- Ties a stacker's mast rail back to the plate that is screwed to the chassis, so that the mast can't tip forward.
- Rail: rear face at y = 126, from x = 295 to 350.
- Plate: front face at y = 246, from z = 802 to 970.
- A cable tube runs up behind the rail and fills x = 294.5 to 319.5.
- An oblique strut beside it shares the load. Allow for the whole of it here: 13.5 kN pulling forward and 7 kN upward.
- Two per truck, 300 a year. Indoors.

The gap is 120 mm and the pull runs straight across it, so a flat plate on edge is the shortest path. It is laser cut from 15 mm S355, a plain rectangle of 120 x 140 mm, and welded to rail and plate.

The thickness fits the rail: standing at x = 320 to 335, the web clears the cable tube by 0.5 mm and still has 15 mm of flange outside it for a fillet weld.

The height resists the upward part. 7 kN on a 120 mm arm gives 0.84 kNm, or 17 MPa in a 15 x 140 section, and the direct pull adds 6 MPa. At 140 mm it also stays 14 mm inside the plate's upper and lower edges, which leaves room for the weld to run round.

CAD program (CadQuery, mm):

```python
"""Brace web, drawn flat: x here is the brief's y, y is its z, and the thickness runs along its x, with z = 0 at x = 320."""

import cadquery as cq

BULKHEAD_Y = 258
RAIL_D = 156
OUTER_Y = 48
OUTER_BACK = OUTER_Y + RAIL_D / 2
BRACE_Z = 886
BRACE_T = 12
BRACE_WEB_T = 15

result = (
    cq.Workplane("XY", origin=(OUTER_BACK, BRACE_Z - 70, 0))
    .box(BULKHEAD_Y - BRACE_T - OUTER_BACK, 2 * 70, BRACE_WEB_T, centered=False)
)
```
